This is the upper half of an underwater robot's flooded tail cone, which carries two small thrusters and an antenna fin; 20 a year. With x aft from the nose and z up from the centreline, it runs from the side shells at x 1048 to the stern hub at 1429, meets the lower half at z 6, rests on frames at x 1048 to 1066 and 1386 to 1402, and continues a hull that is 268 mm wide and 146 high above the centreline at x 1040, and 128 wide and 70 high at x 1380. Each thruster pushes with up to 25 N fore or aft, 29 mm outboard of a foot centred at y ±143, z 51 and tilted 14°, with M3 threads at x 1055 and 1072 and a 3 mm lead between them; the fin's foot, 128 × 18 mm, sits at x 1224, z 137, falls 4° aft, and has M4 threads 28 mm before and behind that point and a 3 mm lead there.

Skin, two pylons and the fin's plinth come as one PA12 print, which saves joints and moulds at this number. It is painted.

The skin is 3 mm thick. Each pylon is a foil that grows from 32 × 14 mm at the thruster's foot to 70 × 24 mm just inside the hull. The thrust gives 25 N × 29 mm = 0.73 N m, or 43 N on each of two screws 17 mm apart. Their heads sit in deep bores from inside, with 8 mm of material under them, and a 5 mm hole between them takes the lead.

The plinth swells smoothly out of the back and is cut flat at the fin's 4° slope. It is solid above the inner skin, so the M4 heads bear 10 mm below the fin.

Six countersunk M3 screws hold the shell: two in the flanks at the front frame, two at the split, and one on top at each end. The lower edge stands 0.5 mm above the split line, its half of a 1 mm gap.

The model, in CadQuery:

```python
"""Upper tail. Half of the tail cone with two pylons; the upper one has the plinth, the lower one the tongue of the joint."""

import math
import cadquery as cq

HULL = [(880, 153, -111, 163, 2.15, 2.3, 14), (1040, 134, -98, 146, 2.15, 2.25, 14), (1180, 111, -81, 121, 2.1, 2.15, 11),
        (1300, 86, -62, 94, 2.1, 2.1, 8), (1380, 64, -48, 70, 2.05, 2.05, 5), (1436, 41, -39, 43, 2, 2, 2)]
SKIN, SEAM = 3, 1  # skin thickness, panel gap
TAIL_SEAM = 1048
TAIL_END = 1428
TAIL_SPLIT = 6
FIN_ROOT = (1160, 1288, 18, 137)
FIN_SLOPE = 4
FIN_SCREWS, FIN_LEAD = (1196, 1252), 1224
PLINTH_SEAM = ((1226, 119), (1248, 137))
GROOVE = 0.8
RIDGE = [(1372, 65, 6), (TAIL_END + 1, 49.5, 22)]  # along the split at the tail's end: x, half width, half height
PLINTH = [(1020, 0, 80), (1064, 0, 80), (1105, 6, 74), (1150, 19, 68), (1220, 29, 62), (1288, 38, 55), (1330, 21, 48), (1372, 4, 42), (1400, 0, 38), (1440, 0, 30)]
TAIL_SCREWS, SPLIT_SCREWS = [(1057, 18)], [(1146, 12)]
OVER_TAIL_SCREWS = [(1057, 0), (1394, 0)]
POD_PAD, POD_SCREWS, POD_LEAD = 29, (65, 82), 73.5
UPPER_POD = (990, 171, 58, -14)  # x, y, z of the inlet; angle of the pylon above the level
UPPER_PYLON = [(0, 60, 92, 14), (30, 60, 130, 24)]
CLEAR = {3: 3.4, 4: 4.5}
SUNK_HEAD = 2.24  # ISO 10642, times the thread


def section(x, y0, y1, z0, z1, n, mid, swell=(0, 1), count=12):
    """The outline across X at x: y0 to y1 wide at height mid, z0 to z1 high; n says how full it is above and below. swell: height and half width of a hump on top."""
    y, half, edges = (y0 + y1) / 2, (y1 - y0) / 2, []
    for high, power in zip((z1 - mid, z0 - mid), n):
        turns = [k * math.pi / 400 for k in range(401)]
        rise = [abs(math.sin(t)) ** (2 / power) if 0 < k < 400 else 0 for k, t in enumerate(turns)]
        fine = [cq.Vector(x, y + half * math.copysign(abs(math.cos(t)) ** (2 / power), math.cos(t)), mid + high * r) for t, r in zip(turns, rise)]
        if high > 0:
            fine = [p + cq.Vector(0, 0, swell[0] * max(0, 1 - abs((p.y - y) / swell[1]) ** 1.8) ** 5) for p in fine]
        run = [0]
        for a, b in zip(fine, fine[1:]):
            run.append(run[-1] + (b - a).Length)
        points = [fine[0]]
        for k in range(1, count):
            s = run[-1] * k / count
            i = sum(r <= s for r in run) - 1
            points.append(fine[i] + (fine[i + 1] - fine[i]) * ((s - run[i]) / (run[i + 1] - run[i])))
        points.append(fine[-1])
        ways = [cq.Vector(0, 0, way * high).normalized() * (run[-1] / count) for way in (1, -1)]
        edges.append(cq.Edge.makeSpline(points, tangents=ways, parameters=list(range(count + 1)), scale=False))
    return cq.Wire.assembleEdges(edges)


def even(rows, count=24):
    """Rows at even steps, on curves that pass through the given ones and never overshoot them."""
    steps = [math.hypot(b[0] - a[0], max(abs(v - u) for u, v in zip(a[1:4], b[1:4]))) for a, b in zip(rows, rows[1:])]
    rates = [[(v - u) / h for u, v in zip(a, b)] for a, b, h in zip(rows, rows[1:], steps)]
    slopes = [rates[0], *([2 * p * q / (p + q) if p * q > 0 else 0 for p, q in zip(a, b)] for a, b in zip(rates, rates[1:])), rates[-1]]
    out = []
    for i in range(count):
        s, k = i * sum(steps) / (count - 1), 0
        while k < len(steps) - 1 and s > steps[k]:
            s, k = s - steps[k], k + 1
        t, h = s / steps[k], steps[k]
        out.append([(1 + 2 * t) * (1 - t) ** 2 * a + t * (1 - t) ** 2 * h * p + t * t * (3 - 2 * t) * b + t * t * (t - 1) * h * q
                    for a, b, p, q in zip(rows[k], rows[k + 1], slopes[k], slopes[k + 1])])
    return out


def skin(wall=0.0):
    """The smooth body of the hull, or what lies inside a wall of that thickness."""
    rows, wires = even(HULL), []
    for k, (x, half, bottom, top, above, below, mid) in enumerate(rows):
        a, b = rows[max(k - 1, 0)], rows[min(k + 1, len(rows) - 1)]
        side, under, over = (wall * math.hypot(1, (b[i] - a[i]) / (b[0] - a[0])) for i in (1, 2, 3))
        wires.append(section(x, side - half, half - side, bottom + under, top - over, (above, below), mid))
    return cq.Solid.makeLoft(wires)


def swollen_tail():
    """The tail's body with the plinth of the fin."""
    hump, wires = even(PLINTH, 200), []
    for x, half, bottom, top, above, below, mid in even(HULL, 48):
        k = min(max(sum(row[0] <= x for row in hump), 1), len(hump) - 1)
        share = max(0, (x - hump[k - 1][0]) / (hump[k][0] - hump[k - 1][0]))
        swell = [a + (b - a) * share for a, b in zip(hump[k - 1][1:], hump[k][1:])]
        wires.append(section(x, -half, half, bottom, top, (above, below), mid, swell, 32))
    return cq.Solid.makeLoft(wires)


def on_skin(body, x, across, side):
    """The plane that touches the skin, facing out. side: "port" or "starboard" (across is z), "top" (across is y)."""
    way = cq.Vector(*{"port": (0, -1, 0), "starboard": (0, 1, 0), "top": (0, 0, 1)}[side])
    start = cq.Vector(x, across, 0) if side == "top" else cq.Vector(x, 0, across)
    inside = cq.Edge.makeLine(start, start + way * 300).intersect(body)
    point = max((v.Center() for v in inside.Vertices()), key=lambda p: p.dot(way))
    spot = cq.Vertex.makeVertex(*point.toTuple())
    normal = min(body.Faces(), key=lambda f: f.distance(spot)).normalAt(point)
    return cq.Plane(point, normal=normal if normal.dot(way) > 0 else normal * -1)


def hole(on, x, y, z, d, depth, sink=0.0):
    """The body of a hole that runs down from a point above a plane; in a lofted face it is a spline body too."""
    if sink:
        profile = [(0, -depth), (d / 2, -depth), (d / 2, (d - sink) / 2), (sink / 2, 0), (sink / 2, 1), (0, 1)]
    else:
        profile = [(0, 0), (0, -depth), (d / 2, -depth), (d / 2, 0)]
    mouth = cq.Plane(on.toWorldCoords((x, y, z)), normal=on.zDir)
    half = cq.Plane(mouth.origin, mouth.xDir, mouth.yDir * -1)
    bore = cq.Workplane(half).polyline(profile).close().revolve(360, (0, 0, 0), (0, 1, 0))
    return bore.solids().val().transformGeometry(cq.Matrix())


def foil(lead, trail, thick, on):
    """A symmetric foil section along the x of a plane, with a blunt trailing edge."""
    chord = trail - lead
    side = [(lead + chord * s, thick / 2 * t) for s, t in ((0.04, 0.48), (0.15, 0.85), (0.35, 1), (0.7, 0.7))] + [(trail, max(0.6, thick / 12))]
    points = [on.toWorldCoords(p) for p in (*side[::-1], (lead, 0), *((x, -y) for x, y in side))]
    return cq.Wire.assembleEdges([cq.Edge.makeSpline(points), cq.Edge.makeLine(points[-1], points[0])])


def pad_plane(side, reach=0):
    """The face between a small thruster and its pylon, or a plane further into the pylon; x runs aft from the inlet."""
    x, y, z, angle = UPPER_POD
    way = cq.Vector(0, -side * math.cos(math.radians(angle)), math.sin(math.radians(angle)))
    return cq.Plane(cq.Vector(x, side * y, z) + way * (POD_PAD + reach), (1, 0, 0), way)


def ridge_section(x, half, high):
    side = [(half - 0.75 * high, -high), (half, 0), (half - 0.75 * high, high)]
    return cq.Wire.makePolygon([cq.Vector(x, s * y, TAIL_SPLIT + s * z) for s in (1, -1) for y, z in side], close=True)


slope = math.radians(FIN_SLOPE)
fin = cq.Plane((FIN_LEAD, 0, FIN_ROOT[3]), (math.cos(slope), 0, -math.sin(slope)), (math.sin(slope), 0, math.cos(slope)))

swollen = swollen_tail()
tail = cq.Workplane(obj=swollen).cut(cq.Workplane(fin).box(220, 80, 30, centered=(True, True, False)))

(x0, z0), (x1, z1) = PLINTH_SEAM
strip = (
    cq.Workplane("XZ")
    .polyline([(x0, z0), (x1, z1), (x1 + 1.5 * GROOVE, z1), (x0 + 1.5 * GROOVE, z0)])
    .close()
    .extrude(60, both=True)
    .cut(swollen.moved(cq.Location((0, 0, -1.5 * GROOVE))))
)
tail = tail.cut(strip)

for side in (-1, 1):
    tail = tail.union(cq.Solid.makeLoft([foil(*size, pad_plane(side, reach)) for reach, *size in UPPER_PYLON]))
tail = tail.union(cq.Solid.makeLoft([ridge_section(*row) for row in RIDGE], True))
tail = tail.cut(skin(SKIN))
tail = tail.intersect(
    cq.Workplane("XY", origin=(TAIL_SEAM + SEAM / 2, 0, TAIL_SPLIT + SEAM / 2))
    .box(TAIL_END - TAIL_SEAM - SEAM / 2, 600, 300, centered=(False, True, False))
)

holes = []
for side in (-1, 1):
    seat = pad_plane(side, 8)
    for x in POD_SCREWS:
        holes += [hole(seat, x, 0, 0, CLEAR[3], 9), hole(seat, x, 0, 40, 6.2, 40)]
    holes.append(hole(seat, POD_LEAD, 0, 40, 5, 49))

for x in FIN_SCREWS:
    holes += [hole(fin, x - FIN_LEAD, 0, 1, CLEAR[4], 12), hole(fin, x - FIN_LEAD, 0, -10, 8, 40)]
holes.append(hole(fin, 0, 0, 1, 7, 50))

hull = skin()
screws = [on_skin(hull, x, z, side) for x, z in TAIL_SCREWS + SPLIT_SCREWS for side in ("port", "starboard")]
screws += [on_skin(hull, x, y, "top") for x, y in OVER_TAIL_SCREWS]
holes += [hole(p, 0, 0, 0.4, CLEAR[3], SKIN + 2, sink=SUNK_HEAD * 3 + 0.8) for p in screws]

for bore in holes:
    tail = tail.cut(bore)

result = tail
```
